- Carries the closing cone and the heat-sensing discs of a steam trap.
- All heights are from the tip, with the valve shut.
- Seat: 3 mm orifice with a 45° lip out to 3.8 mm; 5 mm guide bore up to 9.5; 3.5 mm cross holes centred at 3.5 let the water in.
- Stem above: a 5 mm blind hole that guides the top. Over the range of settings its mouth rises to 53 and its floor comes down to 58. The stem must never touch the shaft.
- Three E-rings, DIN 6799 size 3.2, 0.6 mm thick. One holds up a spring guide whose underside is at 11; one is lifted by a plate whose floor is at 21; one keeps on a disc stack that ends at 40.5 and needs at least 4 mm of play.
- Pulled open with 16 N; pressed shut by up to 13 N of spring and 11 N of line pressure.
- Wet steam, 184 °C. Make 5,000 a year.

The cone must keep its shape in fast, wet steam, so the shaft is hardened 420 stainless. It is pointed and grooved from bright bar while soft, then ground on its diameter, nose and cone.

At 4.8 mm it has 0.2 mm of play in the seat and the stem. The cone has the seat's 45° slope and starts from a 0.8 mm tip. Behind it, a 4 mm nose runs to 3 mm from the tip. With the valve shut, this leaves the lower part of the cross holes open. A full-width shaft would nearly close them, and line pressure could then work it as a piston.

The length of 57 mm stays 1 mm short of the stem's floor, and the full diameter stays in the stem's hole at every setting. The pointed top finds that hole when the bonnet goes on. Grooves 0.65 mm wide start at 10.4, 20.95 and 45 mm; the last gives the stack 4.5 mm of play.

The part in FreeCAD (millimetres):

```python
"""Valve shaft."""

import FreeCAD as App
import Part
from FreeCAD import Vector

SHAFT_D = 4.8
SHAFT_L = 57
TIP_D = 0.8
SHAFT_LEAD = 1.5
NOSE_D, NOSE_L = 4, 3  # keeps the seat's cross holes open, so that line pressure can't work the shaft as a piston
CLIP_D = 7
CLIP_T = 0.6
GROOVE_D = 3.2
GROOVE_W = 0.65
GUIDE_AT = 11
GUIDE_T = 1
PLATE_H = 8.5
CUP_DEPTH = 7.5
PILOT_H = 1.5
DISC_T = 1
SPACER_T = 0.4
PAIRS = 5
OVERTRAVEL = 6.5
STACK_PLAY = 4.5  # under the E-ring that keeps the stack on its shaft
NOSE = [(TIP_D, 0), (NOSE_D, (NOSE_D - TIP_D) / 2), (NOSE_D, NOSE_L), (SHAFT_D, NOSE_L + (SHAFT_D - NOSE_D) / 2)]  # cone, nose, and a step that leads into the guide
PLATE_AT = GUIDE_AT + GUIDE_T + PILOT_H + OVERTRAVEL
STACK_AT, PAIR_H = PLATE_AT + PLATE_H, 2 * DISC_T + SPACER_T
GROOVES = (GUIDE_AT - CLIP_T, STACK_AT - CUP_DEPTH + CLIP_T - GROOVE_W, STACK_AT + PAIRS * PAIR_H + STACK_PLAY)


def turned(*outline):
    """A solid of revolution about z from (diameter, z) points, closed to the axis at both ends."""
    points = [(0, outline[0][1]), *((d / 2, z) for d, z in outline), (0, outline[-1][1])]
    wire = Part.makePolygon([Vector(x, 0, z) for x, z in points + points[:1]])
    return Part.Face(wire).revolve(Vector(0, 0, 0), Vector(0, 0, 1), 360)


def ring(outside, bore, height):
    return Part.makeCylinder(outside / 2, height).cut(Part.makeCylinder(bore / 2, height))


shaft = turned(*NOSE, (SHAFT_D, SHAFT_L - SHAFT_LEAD), (SHAFT_D - 2 * SHAFT_LEAD, SHAFT_L))
for z in GROOVES:
    shaft = shaft.cut(ring(CLIP_D, GROOVE_D, GROOVE_W).translated(Vector(0, 0, z)))

result = shaft
Part.show(result)
```
